- The levelled link at a palletizing robot's elbow. It carries the elbow drive and ties four members together.
- Datum: elbow axis; x forward, y up, z toward the motor, from the linkage's middle plane.
- Lower arm at (0, −270) and rear link at (−510, −10): each has a fork 70 mm wide inside, and a pair of taper roller bearings 90 mm across.
- Levelling rod: a stud with a 40 mm shank, 50 mm long, at (350, 235), shoulder at z = 75.
- Reducer: 250 mm carrier with its face at z = −5, body toward −z and up to 328 mm across, eighteen M16 screws on a 200 mm circle and a 10 mm pin at radius 78.
- Motor mount: 284 mm disc seated at z = 39, 130 mm spigot, six M8 on a 260 mm circle.
- Forearm turns from 17° up to 117° down; just beyond, rubber pads 50 × 90 × 40 mm must stop 0.9 kJ. They meet two lugs on the forearm, between z = −86 and −176, whose faces lie at 122° and −64° when it is level. Its hub is 364 mm across.
- Harness: two clips on M6 screws at (−286, 43) and (−120, 161), on the face at z = 46.
- Zeroing: with the forearm level, a gauge key slides into a notch at 225° in the rim beside the forearm, 10 mm wide and 4 mm deep.
- Torque: 11.5 kN m working, 24.5 kN m in an emergency stop, held by the rear link on a lever of at least 214 mm.
- Every kilogram loads the shoulder. 400 a year.

The emergency stop pulls 24.5 / 0.214 = 114 kN at the rear eye. With 33 mm of wall round the bearings and 64 mm of width, that is about 27 MPa on average, which heat-treated A356 carries at under 40 % of iron's weight. Sand casting suits a shape with this many bosses and ribs at 400 a year.

The body is 92 mm deep and pocketed from both sides. In the forward arm this leaves a rim round a 23 mm web. A thick ring surrounds the drive, and its carrier seat and 130 mm bore are cut in one set-up, so that motor and reducer line up.

The M16 screws sit in a 25 mm deep trough under the motor disc. It has room for a hard steel ring beneath their heads, and leaves 19 mm of casting to clamp.

On the forearm's side a cast lug takes a stop pad on each flank. A web spreads its load into the ring, and a pocket sunk from its end keeps its wall even.

The model, in CadQuery:

```python
"""Elbow plate."""

import math
import cadquery as cq


def hub(x, y, r):
    """A round part of an outline. An outline runs anticlockwise through hubs and corners (x, y) or (x, y, radius)."""
    return (x, y, r, "hub")


def is_hub(node):
    return len(node) == 4


def feature(
    kind,  # face or flat (depth is the stock above it), recess, seat, bore, mouth, groove, hole, dowel, tap or trough (a ring outside cored)
    side,  # or a direction, for a slanted hole
    points,
    d,
    depth,
    cored=0,  # diameter that is open beforehand
):
    """Machined features, entered from one side at points of the finished face."""
    return kind, side, points, d, depth, cored


class Lug:
    """A cast lug beside a joint, with a stop pad on each flank; the pads' faces lie on the radials first and last."""

    def __init__(self, first, last, inner, outer, foot, top):
        self.first, self.last = first, last
        self.inner, self.outer = inner, outer
        self.foot, self.top = foot, top


class Pivot:
    """A pair of ISO 355 taper roller bearings about a DIN 472 circlip, between two lip seals."""

    def __init__(self, outside, clip, groove, half):
        self.outside = outside
        self.clip = clip
        self.groove = groove
        self.half = half  # half the width of the eye


class Reducer:
    """A two-stage cycloidal reducer; z = 0 is the carrier's face and the body lies toward +z."""

    def __init__(self, carrier_d, flange, carrier_ring):
        self.carrier_d = carrier_d
        self.flange = flange
        self.carrier_ring = carrier_ring  # bolt circle, count, thread


def polar(length, angle, start=(0, 0)):
    return (start[0] + length * math.cos(math.radians(angle)), start[1] + length * math.sin(math.radians(angle)))


def plus(a, b):
    return (a[0] + b[0], a[1] + b[1])


def ring(circle, count, z=0):
    """Points on a bolt circle; the first lies half a pitch from the x axis."""
    return [(*polar(circle / 2, (180 + 360 * k) / count), z) for k in range(count)]


def placed(frame, points):
    return [(frame * cq.Location(p)).toTuple()[0] for p in points]


ELBOW_RISE = 270
REAR_OFFSET = (-510, 260)  # short side of the first parallelogram
ROD_OFFSET = (350, 235)  # short side of the second
LINK_Y, ROD_Y = -75, -180  # middle planes of the lower linkage and of the upper rod
FOREARM_LIMITS = (-117, 17)
OVERRUN = 0.5  # from either end of the forearm's range until a stop pad touches; it is fully squeezed at 7
DRAFT = 2
STOCK = 4
LEAD_IN = 1
CUP_PRESS = 0.04
CLIP_PLAY = 0.15
TOOLING_D = 8  # clamping holes of the castings
PITCH = {3: 0.5, 4: 0.7, 5: 0.8, 6: 1, 8: 1.25, 10: 1.5, 12: 1.75, 16: 2, 20: 2.5, 24: 3}
CLEAR = {3: 3.4, 4: 4.5, 5: 5.5, 6: 6.6, 8: 9, 10: 11, 12: 13.5, 16: 17.5, 24: 26}
SIDES = {"-X": (-1, 0, 0), "+Z": (0, 0, 1), "-Z": (0, 0, -1)}
MAIN = Pivot(90, 3, 93.5, 32)  # 30210
SMALL = Pivot(62, 2, 65, 27)  # 30206
FORK_GAP = 3
ARM_REDUCER = Reducer(250, (45, 75), (200, 18, 16))
REDUCER_WALL, CARRIER_RECESS = 44, 25  # of the elbow plate, between carrier and motor disc; depth of the screws' trough in it
CLAMP_RING = (236, 164, 8)  # hard steel under all the carrier's screws: their 104 kN each press the casting with 102 MPa
DOWEL = (10, 20)
CARRIER_PIN = (78, 0)
DISC_D = 284
DISC_RING = (260, 6)
DISC_SPIGOT = 130
CLIP_REACH = 45  # from a harness clip's screw to the middle of its loop
PAD = (50, 90, 40)
PAD_SCREWS = [(0, -24, 0), (0, 24, 0)]
LUG_MARGIN = 3
NOTCH = 10
NOTCH_DEPTH = 4
REDUCER_ROOM_D = 338
PLATE_REAR, PLATE_LOW = plus(REAR_OFFSET, (0, -ELBOW_RISE)), (0, -ELBOW_RISE)
PLATE_HALF, RING_R, RING_NEAR, RING_FAR, FOREARM_FACE_Y = 46, 181, 66, -74, 5
PLATE_REAR_R = 78
PLATE_WEB = [hub(*PLATE_REAR, PLATE_REAR_R), (-175, -98, 190), hub(*PLATE_LOW, 80), (100, -170, 60), (120, 0, 20), (-170, 62, 20)]
PLATE_BODY = [(-275, -82, 14), (-150, -92, 14), (0, -120, 14), (188, -80, 120), (192, 95, 210), hub(*ROD_OFFSET, 48), (72, 204, 120), (-10, 240, 120), (-100, 232, 25), (-205, 70, 130), (-365, 58, 14)]
PLATE_POCKETS = [[(172, 92, 12), (225, 150), (300, 200, 14), (274, 240, 16), (84, 176, 10)], [(-45, 200, 9), (55, 188, 9), (-5, 226, 40), (-45, 222, 9)]]
PLATE_FAR_POCKETS = [[(-432, -70, 12), (-180, -76, 10), (-200, 36, 12), (-432, 44, 12)], [(-124, 154, 9), (-60, 184, 150), (20, 192, 9), (-10, 222, 60), (-94, 216, 14)],
                     [(176, 76, 10), (225, 140), hub(*ROD_OFFSET, 30), (66, 184, 10), (136, 140, 150)],
                     [(-128, -146, 9), (-74, -232, 9), (-40, -202, 9), (-70, -172, 40)], [(88, -168, 9), (40, -190, 9), (70, -232, 9)]]
PLATE_LUG = [(-236, -78, 8), (-198, -114, 8), (-150, -66, 8), (-188, -32, 8)]
PLATE_CLIPS = [(-290, 88, 5), (-158, 186, 57)]
FOREARM_HUB_R = 182
FOREARM_STOPS = (-64, 122)  # radial faces of its two lugs
ELBOW_LUG = Lug(FOREARM_STOPS[1] + FOREARM_LIMITS[1] + OVERRUN, 360 + FOREARM_STOPS[0] + FOREARM_LIMITS[0] - OVERRUN, FOREARM_HUB_R + 4, 268, 0, -179)  # on the elbow plate
ELBOW_WEB = [(*polar(r, (ELBOW_LUG.first + ELBOW_LUG.last) / 2 + angle), 9) for r, angle in ((170, -40), (222, -4), (222, 4), (170, 40))]  # spreads the lug's load into the ring
ELBOW_ZERO = 225


def bends(outline):
    """Centre, radius (negative where hollow) and the headings in and out of each bend of an outline."""
    runs = []
    for a, b in zip(outline, outline[1:] + outline[:1]):
        grow = (b[2] if is_hub(b) else 0) - (a[2] if is_hub(a) else 0)
        span = math.dist(a[:2], b[:2])
        runs.append((math.atan2(b[1] - a[1], b[0] - a[0]) - math.asin(grow / span), math.sqrt(span**2 - grow**2)))
    for node, (come, before), (go, after) in zip(outline, runs[-1:] + runs, runs):
        if is_hub(node):
            yield node[:2], node[2], come, come + (go - come) % math.tau
            continue
        turn = (go - come + math.pi) % math.tau - math.pi
        lean = math.tan(abs(turn) / 2)
        radius = math.copysign(min([0.48 * min(before, after) / lean, *node[2:]]), turn)
        start = polar(-abs(radius) * lean, math.degrees(come), node)
        yield polar(radius, math.degrees(come) + 90, start), radius, come, come + turn


def arcs(outline, inset=0):
    """Start, middle and end of each bend."""
    return [[polar(radius - inset, math.degrees(heading) - 90, centre) for heading in (come, (come + go) / 2, go)] for centre, radius, come, go in bends(outline)]


def contour(outline, z, inset=0):
    """The wire of an outline of tangent arcs and lines, at height z."""
    if len(outline) == 1:
        x, y, r = outline[0][:3]
        return cq.Wire.makeCircle(r - inset, cq.Vector(x, y, z), cq.Vector(0, 0, 1))
    corners = [[cq.Vector(x, y, z) for x, y in arc] for arc in arcs(outline, inset)]
    edges = []
    for arc, following in zip(corners, corners[1:] + corners[:1]):
        edges += [cq.Edge.makeThreePointArc(*arc), cq.Edge.makeLine(arc[2], following[0])]
    return cq.Wire.assembleEdges(edges)


def boss(outline, foot, top, edge=0, draft=DRAFT, inset=0):
    """An outline raised from foot to top with draft, its top edge rounded."""
    lean = abs(top - foot) * math.tan(math.radians(draft))
    wires = [contour(outline, foot, inset), contour(outline, top, inset + lean)]
    lump = cq.Workplane(obj=cq.Solid.makeLoft(wires, True))
    if edge:
        lump = lump.faces(">Z" if top > foot else "<Z").edges().fillet(edge)
    return lump


def slab(outline, half, edge=0):
    """An outline drafted both ways from its parting plane."""
    return boss(outline, 0, -half, edge).union(boss(outline, 0, half, edge))


def disc(centre, d):
    return [hub(*centre[:2], d / 2)]


def turned(profile):
    """A (radius, z) profile revolved about z."""
    return cq.Workplane("XZ").polyline(profile).close().revolve(360, (0, 0, 0), (0, 1, 0))


def machine(body, features):
    """Cuts features from the body."""
    for kind, side, points, d, depth, cored in features:
        r = d / 2
        if kind in ("face", "flat"):
            wall = [(r, depth + 1), (r, 0)]
        elif kind == "groove":
            wall = [(r, 0), (r, -depth)]
        elif kind == "tap":
            core = r - PITCH[d] / 2
            wall = [(r, 1), (r, -depth), (core, -depth), (core, -depth - 3 * PITCH[d])]
        elif kind == "mouth":
            wall = [(r + LEAD_IN, 0), (r - LEAD_IN, -2 * LEAD_IN)]
        elif kind in ("seat", "bore"):
            wall = [(r + LEAD_IN, 0), (r, -LEAD_IN), (r, -depth)]
        else:
            wall = [(r, 1), (r, -depth)]
        back = cored / 2 if kind == "trough" else 0
        cutter = turned([(back, wall[0][1]), *wall, (back, wall[-1][1])]).val()
        normal = cq.Vector(SIDES.get(side, side))
        planes = [cq.Plane(cq.Vector(point), None, normal) for point in points]
        body = body.cut(cq.Workplane("XY").newObject([cutter.moved(cq.Location(plane)) for plane in planes]))
    return body


def eye_features(size, centre):
    """The through bore and circlip groove of a bearing eye."""
    width = size.clip + CLIP_PLAY
    return [feature("bore", "+Z", [(*centre, size.half)], size.outside - CUP_PRESS, 2 * size.half, size.outside - 3 * STOCK),
            feature("groove", "+Z", [(*centre, width / 2)], size.groove, width, size.outside)]


def cored_hole(centre, d, half):
    """The core of a bore, with its stock left on and a print at each end."""
    r = d / 2 - STOCK
    return turned([(0, -half - 30), (r - 3, -half - 30), (r, 0), (r - 3, half + 30), (0, half + 30)]).translate((*centre, 0))


def reducer_room():
    """The cast room round an arm reducer's case, with stock on the seat of its carrier."""
    seat, wall = ARM_REDUCER.carrier_d / 2 - STOCK, REDUCER_ROOM_D / 2
    profile = [(0, STOCK), (seat - 6, STOCK), (seat, 6 + STOCK), (seat + 14, 6 + STOCK), (seat + 23, -4), (wall - 3, -4), (wall, 80), (0, 80)]
    section = cq.Sketch().polygon([*profile, profile[0]]).vertices("not <X").fillet(3)
    return cq.Workplane("XZ").placeSketch(section).revolve(360, (0, 0, 0), (0, 1, 0))


def pad_height(lug):
    return lug.top + LUG_MARGIN + PAD[1] / 2


def lug_outline(lug):
    """The lug at its foot."""
    behind = PAD[2] - (lug.foot - pad_height(lug)) * math.tan(math.radians(DRAFT))
    reach = (lug.inner - LUG_MARGIN, lug.outer)
    first, last = ([(*polar(behind, face + turn, polar(r, face)), 9) for r in reach] for face, turn in ((lug.first, 90), (lug.last, -90)))
    middle = (lug.first + lug.last) / 2
    return [*first, (*polar(reach[1] + 6, middle), 120), *last[::-1], (*polar(reach[0] + 12, middle), 60)]


def lug_pocket(lug, d, floor):
    """Keeps the lug's wall even."""
    return boss(disc(polar(lug.outer - d, (lug.first + lug.last) / 2), d), lug.top, floor, 6)


def pad_seats(lug):
    """The two drafted flanks; z looks out of the lug."""
    return [cq.Location((*polar(PAD[2], face + 90 * way, polar(lug.inner + PAD[0] / 2, face)), pad_height(lug)))
            * cq.Location((0, 0, 0), (0, 0, 1), face)
            * cq.Location((0, 0, 0), (1, 0, 0), way * (90 + DRAFT))
            for face, way in ((lug.first, 1), (lug.last, -1))]


def pad_threads(lug):
    return [feature("tap", cq.Plane(seat).zDir.toTuple(), placed(seat, PAD_SCREWS), 6, 14) for seat in pad_seats(lug)]


def clip_screws(clips, z):
    return [(*polar(CLIP_REACH, heading - 90, (x, y)), z) for x, y, heading in clips]


PLATE_SEAT = LINK_Y - FOREARM_FACE_Y + ARM_REDUCER.flange[1]
PLATE_DISC = PLATE_SEAT + REDUCER_WALL
STUD_FACE_Y = ROD_Y + SMALL.half + FORK_GAP
STUD_D, STUD_DEPTH = 40, 50
PLATE_TOOLING = [feature("hole", "+Z", [(-400, -20, MAIN.half), (200, 150, 22)], TOOLING_D, 40)]
PLATE_GATE = plus(PLATE_REAR, (-PLATE_REAR_R, 0))
PLATE_FEATURES = [
    feature("flat", "-X", [(PLATE_GATE[0] + 2, PLATE_GATE[1], 0)], 90, 2 + STOCK + 2),
    *eye_features(MAIN, PLATE_REAR),
    *eye_features(MAIN, PLATE_LOW),
    feature("recess", "+Z", [(0, 0, RING_NEAR)], DISC_D + 6, RING_NEAR - PLATE_DISC, 110),
    feature("mouth", "+Z", [(0, 0, PLATE_DISC)], DISC_SPIGOT, LEAD_IN),
    feature("tap", "+Z", ring(*DISC_RING, PLATE_DISC), 8, 20),
    feature("face", "+Z", [(*ROD_OFFSET, LINK_Y - STUD_FACE_Y)], 96, STOCK),
    feature("seat", "+Z", [(*ROD_OFFSET, LINK_Y - STUD_FACE_Y)], STUD_D, STUD_DEPTH + 2),
    feature("tap", "+Z", clip_screws(PLATE_CLIPS, PLATE_HALF), 6, 15),
    feature("face", "-Z", [(0, 0, PLATE_SEAT - 6)], 290, STOCK, 110),
    feature("seat", "-Z", [(0, 0, PLATE_SEAT - 6)], ARM_REDUCER.carrier_d, 6, 110),
    feature("bore", "-Z", [(0, 0, PLATE_SEAT)], DISC_SPIGOT, REDUCER_WALL, 110),
    # The clamp ring's trough, the screw holes and the dowel hole of the carrier
    feature("trough", "+Z", [(0, 0, PLATE_DISC)], CLAMP_RING[0] + 1, CARRIER_RECESS, CLAMP_RING[1] - 2),
    feature("hole", "+Z", ring(*ARM_REDUCER.carrier_ring[:2], PLATE_DISC - CARRIER_RECESS), CLEAR[16], REDUCER_WALL - CARRIER_RECESS + 1),
    feature("dowel", "-Z", [(*CARRIER_PIN, PLATE_SEAT)], DOWEL[0], DOWEL[1] / 2),
]
PLATE_THREADS = pad_threads(ELBOW_LUG)


def zero_notch(angle, radii, z):
    """A notch along a radial, cut upward from a face at z."""
    inner, outer = radii
    return (
        cq.Workplane("XY", origin=(0, 0, z - 2))
        .pushPoints([polar((inner + outer) / 2, angle)])
        .slot2D(outer - inner + NOTCH, NOTCH, angle)
        .extrude(2 + NOTCH_DEPTH)
    )


def elbow_plate_blank():
    plate = (
        slab(PLATE_WEB, MAIN.half, 8)
        .union(slab(PLATE_BODY, PLATE_HALF, 9))
        .cut(boss(PLATE_POCKETS[0], PLATE_HALF + 1, 22, 4, 8))
        .cut(boss(PLATE_POCKETS[1], PLATE_HALF + 1, 38, draft=15))
        .union(boss(PLATE_LUG, 0, PLATE_HALF + 12, 4))
        .union(boss(PLATE_LUG, 0, -20, 4))
        .cut(boss([(x, y, 16) for x, y, _ in PLATE_LUG], PLATE_HALF + 13, 22, 3, inset=10))
    )
    for pocket in PLATE_FAR_POCKETS:
        plate = plate.cut(boss(pocket, -PLATE_HALF - 1, -1, 5))
    return (
        plate
        .union(boss(disc((0, 0), 2 * RING_R), 0, RING_NEAR, 12))
        .union(boss(disc((0, 0), 2 * RING_R), 0, RING_FAR, 2, 1.2))
        .union(boss(ELBOW_WEB, ELBOW_LUG.foot, RING_FAR + 3, 2))
        .union(boss(lug_outline(ELBOW_LUG), ELBOW_LUG.foot, ELBOW_LUG.top, 3))
        .cut(lug_pocket(ELBOW_LUG, 36, -PLATE_HALF / 2))
        .union(boss(disc(ROD_OFFSET, 88), 20, LINK_Y - STUD_FACE_Y + STOCK))
        .cut(boss(disc(ROD_OFFSET, STUD_D - 6), LINK_Y - STUD_FACE_Y + STOCK, LINK_Y - STUD_FACE_Y - STUD_DEPTH + 1, 4))
        .cut(boss(disc((0, 0), DISC_D - 2), RING_NEAR + 1, PLATE_DISC + STOCK, 3))
        .cut(reducer_room().rotate((0, 0, 0), (1, 0, 0), 180).translate((0, 0, PLATE_SEAT)))
    )


def elbow_plate_cores():
    return [cored_hole(PLATE_REAR, MAIN.outside, MAIN.half), cored_hole(PLATE_LOW, MAIN.outside, MAIN.half), cored_hole((0, 0), DISC_SPIGOT, 50)]


plate = elbow_plate_blank()
for core in elbow_plate_cores():
    plate = plate.cut(core)
plate = machine(plate, PLATE_TOOLING + PLATE_FEATURES + PLATE_THREADS)

result = plate.cut(zero_notch(ELBOW_ZERO, (163, 187), RING_FAR))
```
